An axle ends inside a bearing housing on a rail cart. The housing's open side needs a closed cover that also holds the bearing's outer ring in place.

Depths from the housing's face:
- bore 110, its mouth chamfered 1; the ring's face is 22 deep
- the axle's end is 14 deep, and it turns; its circlip reaches 36 from the axis
- four M8 threads on a 130 circle, 22 deep

The cover takes 5 kN of thrust from the ring. The ring needs a little play, so that the cover seats on the housing first. Around the cover is a slot 160 wide in a frame plate. Grease inside, dust and rain outside. 120 a year.

Thrust comes in at the ring and leaves at the four screws, 1.25 kN each, so I join the two by a stiff rim: a flange with a deep spigot, turned in one piece from an S235 slug.

The spigot is 109.92 across and 21.8 long. It centres the cover in the bore and stops 0.2 short of the ring, so the flange always seats first and closes the grease in. Inside it is bored to 98, which clears the circlip and leaves a 6 wall to press on the ring's edge.

The recess is 20 deep, so the floor stays 12 away from the turning axle. The flange is 148 across and 10 thick, within the 160 slot. Four 9 holes take the M8 screws. Painting the outside keeps off the rust. The spigot and the flange's seat are masked and greased instead, as the spigot has only 0.04 a side in the bore, less than a coat of paint.

The model, in FreeCAD:

```python
"""Blind cover."""

import math
import FreeCAD as App
import Part
from FreeCAD import Vector

COVER_T = 10
BEARING_W = 28
HOUSING_W = 64
HOUSING_D = 150
HOUSING_SHOULDER = 14
COVER_PCD = 130
COVER_HOLE = 9
SPIGOT_D = 109.92
SPIGOT_BORE_D = 98
INNER_SPIGOT_L, INNER_RECESS = HOUSING_W - HOUSING_SHOULDER - BEARING_W - 0.2, 20


def outline(corners):
    """A closed face through corners (x, z), or (x, z, radius) where one is rounded."""
    points = [Vector(corner[0], 0, corner[1]) for corner in corners]
    edges = []
    first = last = points[0]
    for n in range(1, len(corners)):
        point = points[n]
        if len(corners[n]) == 2:
            edges.append(Part.LineSegment(last, point).toShape())
            last = point
            continue
        radius = corners[n][2]
        back = (points[n - 1] - point).normalize()
        ahead = (points[(n + 1) % len(points)] - point).normalize()
        half = back.getAngle(ahead) / 2
        start = point + back * (radius / math.tan(half))
        end = point + ahead * (radius / math.tan(half))
        through = point + (back + ahead).normalize() * (radius / math.sin(half) - radius)
        edges.append(Part.LineSegment(last, start).toShape())
        edges.append(Part.Arc(start, through, end).toShape())
        last = end
    edges.append(Part.LineSegment(last, first).toShape())
    return Part.Face(Part.Wire(edges))


def turned(corners):
    """A half section (radius, z) revolved about z."""
    return outline(corners).revolve(Vector(0, 0, 0), Vector(0, 0, 1), 360)


def circle_of(diameter, count, start=0):
    turns = [math.radians(start + 360 * n / count) for n in range(count)]
    return [(diameter / 2 * math.cos(turn), diameter / 2 * math.sin(turn)) for turn in turns]


COVER_SCREWS = circle_of(COVER_PCD, 4, 45)


def spigot(length):
    return [(SPIGOT_D / 2 - 1, -length), (SPIGOT_D / 2, 1 - length), (SPIGOT_D / 2, 0, 0.8)]


INNER_COVER_FACE = [(HOUSING_D / 2 - 1.5, COVER_T), (HOUSING_D / 2 - 1, COVER_T - 0.5)]
INNER_COVER_BACK = spigot(INNER_SPIGOT_L) + [(HOUSING_D / 2 - 1.5, 0), (HOUSING_D / 2 - 1, 0.5)]
INNER_FLOOR = INNER_RECESS - INNER_SPIGOT_L
middle = [(0, INNER_FLOOR), (0, COVER_T)]

cover = turned([*INNER_COVER_FACE, *INNER_COVER_BACK[::-1], (SPIGOT_BORE_D / 2, -INNER_SPIGOT_L), (SPIGOT_BORE_D / 2, INNER_FLOOR, 1), *middle])
for x, y in COVER_SCREWS:
    cover = cover.cut(Part.makeCylinder(COVER_HOLE / 2, COVER_T + 2, Vector(x, y, -1)))

result = cover
Part.show(result)
```
